Design the floor of a small robot's turret, which rides on the outer ring of a ball bearing 37 mm across; the inner ring, 28.8 mm, and a 28 mm hub flange on top of it stand still. From the turning axis, forward and sideways, the floor takes M3 screws for four shelf pillars at 32 forward, ±13, and 25 rearward, ±10. Two side walls are screwed on at 21.5 forward and 17 rearward, ±22. A clamp under the bearing pulls on three M3 screws at 24 mm radius, the first straight to the rear, with 500 N in all. The turret tips it by 0.62 N·m. It must centre the bearing. Quantity: 1,500 a year.

The floor has to centre the bearing, bear on its outer ring only, and offer threads from below. A laser-cut 2 mm plate of 6061-T6 does it, with tapped holes and a seat bored 1.2 mm deep at 36.99 mm, a light press on the ring.

The remaining 0.8 mm lip reaches in to 33.5 mm. It covers the outer ring's face, about 1 mm wide, and 0.7 mm of the shield, which lies 0.2 mm lower, and stays over 2 mm clear of the inner ring and the hub's flange. The clamp's pull shears it by only 500 / (π × 37 × 0.8) = 5.4 MPa.

The three clamp holes are tapped M3; 2 mm gives four turns for 170 N each. Pillars and walls get 3.2 mm holes; two more, 31 mm rearward at ±14.5, are spare. The outline, 72 × 51 mm with cut corners, leaves about 2 mm beyond the outermost holes. The plate does dish a little under the clamp, so those screws must not be overtightened: they go a third of a turn past touching, which gives the 500 N, and no further.

The model, in CadQuery:

```python
"""Floor plate. The turning axis is at x = y = 0 and forward is -x; z = 0 is the underside, where the bearing enters."""

import math
import cadquery as cq

T = 2.0
CLEAR = {2: 2.2, 3: 3.2, 4: 4.4}
B6805 = dict(bore=25, outside=37, width=7, inner=28.8, flange=0, lip=0, corner=0.3)
PRESS = 0.01  # the seat is bored this much under the bearing
RING_SCREW_R = 24
RECESS, RECESS_D, RECESS_LEAD_IN = 1.2, B6805["outside"] - PRESS, 0.2  # the outer ring's bored seat (K7)
FLOOR_BORE = 33.5
FLOOR_L, FLOOR_W, FLOOR_CLIP = 72, 51, (6, 8)
FLOOR_HOLES = (31, 14.5)
FRONT_POST, REAR_POST = (-32, 13), (25, 10)  # one of each pair; the other is mirrored in y
POSTS = [(x, side * y) for x, y in (FRONT_POST, REAR_POST) for side in (-1, 1)]
RING_SCREWS = [(RING_SCREW_R * math.cos(a), RING_SCREW_R * math.sin(a)) for a in (0, math.tau / 3, -math.tau / 3)]
FLANGE_SCREW_X = (-21.5, 17)
FLANGE_SCREW_Y = 22


def holes(body, points, d):
    """Through holes, square to the sheet."""
    return body.pushPoints(points).circle(d / 2).cutBlind(T)


FLANGE_SCREWS = [(x, side * FLANGE_SCREW_Y) for side in (-1, 1) for x in FLANGE_SCREW_X]

x, y = FLOOR_L / 2, FLOOR_W / 2
half = [(x - FLOOR_CLIP[0], -y), (x, FLOOR_CLIP[1] - y), (x, y - FLOOR_CLIP[1]), (x - FLOOR_CLIP[0], y)]
floor = (
    cq.Workplane("XY")
    .polyline(half + [(-u, -v) for u, v in half])
    .close()
    .extrude(T)
    .edges("|Z")
    .fillet(1)
)
floor = holes(floor, [(0, 0)], FLOOR_BORE)
floor = floor.pushPoints([(0, 0)]).circle(RECESS_D / 2).cutBlind(RECESS)
floor = floor.faces("<Z").edges(cq.selectors.RadiusNthSelector(-1)).chamfer(RECESS_LEAD_IN)
floor = holes(floor, POSTS + FLANGE_SCREWS + [(FLOOR_HOLES[0], side * FLOOR_HOLES[1]) for side in (-1, 1)], CLEAR[3])
floor = holes(floor, RING_SCREWS, 3)

result = floor
```
